A training handle stands on a carriage under a cover with a 7.5 mm slot, and this piece joins them. Heights are from the carriage's top. Four M4 screws, 26 mm apart across the slot and 36 mm along it, hold it down. The cover lies at 8.5 to 10.5 mm. Above it an 8 mm plate with a 24 mm bore turns with the handle, its top at 27 mm. From there two bearings, 12 mm bore, and a spacer stack up 30 mm and must be retained. A 6 mm stop peg stands at 18 mm radius, straight across the slot from the axis. The hand pushes with 200 N in any level direction at 168.5 mm, and twists against the peg with 30 N m. 100 a year.

Only a thin neck fits the slot. It is 5 mm thick, which leaves 1.25 mm each side, and 56 mm long. A push across it makes 200 × 164.5 mm = 32.9 N m, or 141 MPa. The 12 mm pin sees 167 MPa at its root. Stainless 304, near 205 MPa yield, would leave little, so the piece is 42CrMo4, bought quenched and tempered and not hardened afterwards.

It is turned as a spool: a 4 mm foot, a 6 mm collar, a 16 mm shoulder that passes the plate's bore, and the pin with a circlip groove. The neck is then milled from both sides, 8 mm high, so that it clears the cover above and below. Holes of 8 mm through the collar let the screw heads down to the foot. The peg is pressed into the collar, where the twist loads it with 30 / 0.018 = 1,670 N.

The part in CadQuery (millimetres):

```python
"""Stem. A spool with a thin neck for the covers' gap, and the swivel pin on top. The carriage's top is z = 51.5, and the slot runs along y."""

import cadquery as cq

CLEAR = {3: 3.4, 4: 4.5, 5: 5.5, 6: 6.6, 8: 9, 10: 11}
HEAD_ROOM = 8  # round the head of an M4 screw
END_CHAMFER = 1
PRESS = 0.02
BEAM_UNDER = 4
CORE_T = 11.5
CORE_TOP = BEAM_UNDER + CORE_T
RAIL_H = 28
RAIL_BLOCK_HOLES = 26
RAIL_BLOCK_STEP = 62
CARRIAGE_T = 8
STEM_D, STEM_FOOT, STEM_NECK_H, STEM_COLLAR, NECK_T = 56, 4, 8, 6, 5
STEM_UNDER = CORE_TOP + RAIL_H + CARRIAGE_T
COLLAR_TOP = STEM_UNDER + STEM_FOOT + STEM_NECK_H + STEM_COLLAR
YOKE_T = 8
YOKE_TOP = COLLAR_TOP + 1 + YOKE_T
PIN_D = 12
PIN_SHOULDER = 16
BEARING_T = 8
SPACER_L = 14
STACK = 2 * BEARING_T + SPACER_L
GROOVE_D, GROOVE_W, PIN_TIP = 11.5, 1.1, 3.5  # DIN 471
PEG_D = 6
PEG_R = 18


def carriage_holes(outer):
    """Screw places along and across the slot. Eight screws hold the carriage to two rail blocks under it; these are the outer four, or the inner four, which also hold the stem."""
    return [(s * (RAIL_BLOCK_STEP + (1 if outer else -1) * RAIL_BLOCK_HOLES) / 2, k * RAIL_BLOCK_HOLES / 2) for s in (-1, 1) for k in (-1, 1)]


neck, clip = STEM_UNDER + STEM_FOOT, YOKE_TOP + STACK
stem = (
    cq.Workplane("XZ")
    .polyline([
        (0, STEM_UNDER), (STEM_D / 2, STEM_UNDER), (STEM_D / 2, COLLAR_TOP), (PIN_SHOULDER / 2, COLLAR_TOP), (PIN_SHOULDER / 2, YOKE_TOP), (PIN_D / 2, YOKE_TOP),
        (PIN_D / 2, clip), (GROOVE_D / 2, clip), (GROOVE_D / 2, clip + GROOVE_W), (PIN_D / 2, clip + GROOVE_W), (PIN_D / 2, clip + PIN_TIP), (0, clip + PIN_TIP),
    ])
    .close()
    .revolve(360, (0, 0, 0), (0, 1, 0))
    .faces(">Z").edges().chamfer(END_CHAMFER)
)
neck_sides = (
    cq.Workplane("XY", origin=(0, 0, neck))
    .pushPoints([(s * (NECK_T + STEM_D) / 2, 0) for s in (-1, 1)])
    .rect(STEM_D, STEM_D + 2)
    .extrude(STEM_NECK_H)
)
stem = (
    stem.cut(neck_sides)
    .copyWorkplane(cq.Workplane("XY", origin=(0, 0, COLLAR_TOP)))
    .pushPoints([(u, v) for v, u in carriage_holes(False)])
    .cboreHole(CLEAR[4], HEAD_ROOM, STEM_COLLAR)  # lets the screws' heads through
    .pushPoints([(PEG_R, 0)])
    .hole(PEG_D - PRESS, STEM_COLLAR)
)

result = stem
```
